- Middle shaft of a two-stage gearbox: takes 62 Nm from a wheel pressed on it and drives the output wheel, at 225 rpm.
- Datum: the back face of the front bearing's cone; distances run rearward.
- Two taper bearings, cones 17 mm bore and 12 mm wide, with backs at 0 and 106 mm.
- Output wheel: 69 teeth, module 1.5, 20° pressure angle, 12.24° left-hand helix, shift −0.3, 36 mm wide, centred at 20 mm. Centres 66 mm.
- Pressed wheel: bore 25 H6, hub 28 mm long, centred at 83 mm, key 8 x 7 x 25, fitted from the rear.
- A fixed part passes 18.5 mm above the axis, from 43 to 59 mm.
- Tangential tooth forces 4.8 and 1.1 kN; net thrust 0.7 kN.
- Splash oil; 3,000 a year.

Centres of 66 mm and a 69-tooth mate call for 17 teeth. Their root circle is only 23.2 mm, too small for a bore and keyway, so the pinion is cut on the shaft. That makes the whole piece 20MnCr5: turned, hobbed, shaved, carburised on the teeth and ground on the seats.

The pinion is 40 mm wide, 2 mm beyond its mate at each end, with a shift of +0.3. Behind it a 23 mm neck, 16 mm long, lies just below the tooth roots and gives the hob room to run out.

A 30 mm collar stops the pressed wheel, and a circlip groove behind the hub holds it. The seat starts at 24.95 mm and rises to 25.035 mm, so the wheel finds its key before it grips. The bearing cones sit against shoulders at both ends.

CAD program (build123d, mm):

```python
"""Countershaft. Z is 0 at the back face of the front bearing's cone and points forward, so the brief's distances are negative here.

Sizes named _Z count from the face of the gearbox's output flange, 33 mm ahead of that.
"""

from collections import namedtuple
from math import acos, atan, cos, degrees, pi, radians, tan
from build123d import *

Gear = namedtuple("Gear", "module teeth shift helix width")
CENTRES, PRESSURE_ANGLE, THINNING, SHIFT, TIP_CHAMFER = 66, 20, 0.07, 0.3, 0.8
MODULE_2 = 1.5
TEETH_2 = (17, 69)
HELIX_2 = degrees(acos(MODULE_2 * sum(TEETH_2) / 2 / CENTRES))
PINION_2 = Gear(MODULE_2, TEETH_2[0], SHIFT, HELIX_2, 40)
MESH_1_Z, MESH_2_Z = -116, -53
Hub = namedtuple("Hub", "bore d length rim_d web press")
HUB_1 = Hub(25, 40, 28, 94, 8, 0.035)
KEY_PRESS = 0.03
START_PLAY = 0.05  # each gear slides until it has found its key, and only then grips
CONE_SNUG = 0.012
Ring = namedtuple("Ring", "bore d width")
B30203 = Ring(17, 40, 13.25)
CONE_W = 12
Key = namedtuple("Key", "width height length in_shaft in_hub")  # DIN 6885; keyways are drawn without their corner radii
KEY_1 = Key(8, 7, 25, 4, 3.3)
Clip = namedtuple("Clip", "groove slot t band lug gap hole")
SHAFT_CLIP = Clip(23.9, 1.3, 1.2, 3, 4.4, 4.2, 2)
RIM_LOBES = [(0, 91), (-46, 98)]
COUNTER_COLLAR = 30
RUNOUT_D, RUNOUT_L = 23, 16  # room for the hob behind the second pinion
COUNTER_Z, COUNTER_L = MESH_2_Z + PINION_2.width / 2, 106  # the countershaft's front shoulder, and from there to the rear one
WHEEL_1_AT = MESH_1_Z - COUNTER_Z
COLLAR_AT = WHEEL_1_AT + HUB_1.length / 2
CENTRE_D = 5
AXIS_HEIGHT = RIM_LOBES[1][1] - RIM_LOBES[1][0]


def pitch_r(gear):
    return gear.module * gear.teeth / 2 / cos(radians(gear.helix))


def tip_r(gear):
    return round(pitch_r(gear) + gear.module * (1 + gear.shift), 2)


def step(d, start, end, lead=1, root=0.8):
    """One diameter of a turned outline. Outlines are (radius, z, corner): a corner over 0 is a radius, under 0 a chamfer."""
    return [(d / 2, start, -lead), (d / 2, end, root)]


def eased_step(first, d, start, rise, end, lead=1, root=0.8):
    """A press seat that begins at the smaller diameter first, and rises to d over 1 mm."""
    return [*step(first, start, rise, lead, 0), *step(d, rise + (1 if end > start else -1), end, 0, root)]


def gear_seat(bore, press, key, middle, start, end):
    """It grips once the hub is over the round end of the key."""
    return eased_step(bore - START_PLAY, bore + press, start, middle - (key.length - key.width) / 2 - 1, end, root=0.6)


COUNTER_FRONT = [*step(B30203.bore + CONE_SNUG, CONE_W, 0), (tip_r(PINION_2), 0, -TIP_CHAMFER)]
COUNTER_REAR = [*step(B30203.bore + CONE_SNUG, -COUNTER_L - CONE_W, -COUNTER_L), *gear_seat(HUB_1.bore, HUB_1.press, KEY_1, WHEEL_1_AT, -COUNTER_L, COLLAR_AT),
                (COUNTER_COLLAR / 2, COLLAR_AT, -0.3)]
COUNTER_NECK = [(COUNTER_COLLAR / 2, COLLAR_AT + 4, 0), *step(RUNOUT_D, -PINION_2.width - RUNOUT_L, -PINION_2.width, 0, 0), (tip_r(PINION_2), -PINION_2.width, 0)]


def turned(outline):
    """A closed outline revolved about Z."""
    with BuildPart() as body:
        with BuildSketch(Plane.XZ) as half:
            with BuildLine():
                Polyline(*[(r, z) for r, z, _ in outline], close=True)
            make_face()
            for r, z, corner in outline:
                if corner:
                    (fillet if corner > 0 else chamfer)(half.vertices().sort_by_distance((r, z))[0], abs(corner))
        revolve(axis=Axis.Z)
    return body.part


def tube(bore, d, width, inner=0, outer=0, z=0):
    """A ring with its inner and outer edges chamfered."""
    return turned([(bore / 2, z, -inner), (d / 2, z, -outer), (d / 2, z + width, -outer), (bore / 2, z + width, -inner)])


def centre_hole(z, way, d=CENTRE_D):
    """A 60 degree centre in a shaft's end, from the axis outward."""
    return [(0, z + way * d / 2 / tan(radians(30)), 0), (d / 2, z, 0)]


def teeth(gear):
    """An involute helical gear about z = 0, where a tooth points along X."""
    r, helix = pitch_r(gear), radians(gear.helix)
    angle = atan(tan(radians(PRESSURE_ANGLE)) / cos(helix))
    base, root, tip = r * cos(angle), r - gear.module * (1.25 - gear.shift), tip_r(gear)
    half = (pi / 2 + 2 * gear.shift * tan(radians(PRESSURE_ANGLE))) / gear.teeth - THINNING / 2 / r + tan(angle) - angle
    twist, corner = degrees(gear.width * tan(helix) / r), 0.3 * gear.module
    start = max(base, root + corner)
    flank = [(q, half - tan(acos(base / q)) + acos(base / q)) for q in (start + (tip - start) * (k / 4) ** 1.5 for k in range(5))]
    foot = (root, flank[0][1] + corner / root)

    def at(place, tooth, side):
        return Vector(place[0], 0).rotate(Axis.Z, 360 * tooth / gear.teeth + side * degrees(place[1]) - twist / 2)

    edges = []
    for k in range(gear.teeth):
        for side in (1, -1):
            edges.append(Edge.make_spline([at(p, k, side) for p in flank]))
            edges.append(Edge.make_tangent_arc(at(flank[0], k, side), -(edges[-1] % 0), at(foot, k, side)))
        edges.append(Edge.make_three_point_arc(at(flank[-1], k, -1), at((tip, 0), k, 1), at(flank[-1], k, 1)))
        edges.append(Edge.make_three_point_arc(at(foot, k, 1), at((root, 0), k + 0.5, 1), at(foot, k + 1, -1)))
    cut = Solid.extrude_linear_with_rotation(Pos(0, 0, -gear.width / 2) * Face(Wire(edges)), (0, 0, -gear.width / 2), (0, 0, gear.width), twist)
    return cut & tube(0, 2 * tip + 1, gear.width + 1, outer=TIP_CHAMFER + 1, z=-(gear.width + 1) / 2)


def key_seat(key, d, z):
    """A closed keyway on the +X side of a shaft."""
    with BuildPart() as seat:
        with BuildSketch(Plane.YZ.offset(d / 2 - key.in_shaft)):
            with Locations((0, z)):
                SlotOverall(key.length + 0.2, key.width - KEY_PRESS, rotation=90)
        extrude(amount=key.height)
    return seat.part


def at(z, x=0, y=0, turn=0):
    """Places a piece in the whole gearbox; not used for this part alone."""
    return Pos(0, 0, AXIS_HEIGHT) * Plane.YZ.location * Pos(x, y, z) * Rot(0, 0, turn)


with BuildPart() as shaft:
    with Locations((0, 0, -PINION_2.width / 2)):
        add(teeth(PINION_2))
    add(turned([*centre_hole(CONE_W, -1), *COUNTER_FRONT[:2], (B30203.bore / 2 + 1, 0, 0), (0, -1, 0)]))
    add(turned([*centre_hole(-COUNTER_L - CONE_W, 1), *COUNTER_REAR, *COUNTER_NECK[:3], (0, -PINION_2.width, 0)]))
    add(tube(SHAFT_CLIP.groove, HUB_1.d, SHAFT_CLIP.slot, z=WHEEL_1_AT - HUB_1.length / 2 - SHAFT_CLIP.slot), mode=Mode.SUBTRACT)
    add(key_seat(KEY_1, HUB_1.bore, WHEEL_1_AT), mode=Mode.SUBTRACT)

result = shaft.part
```
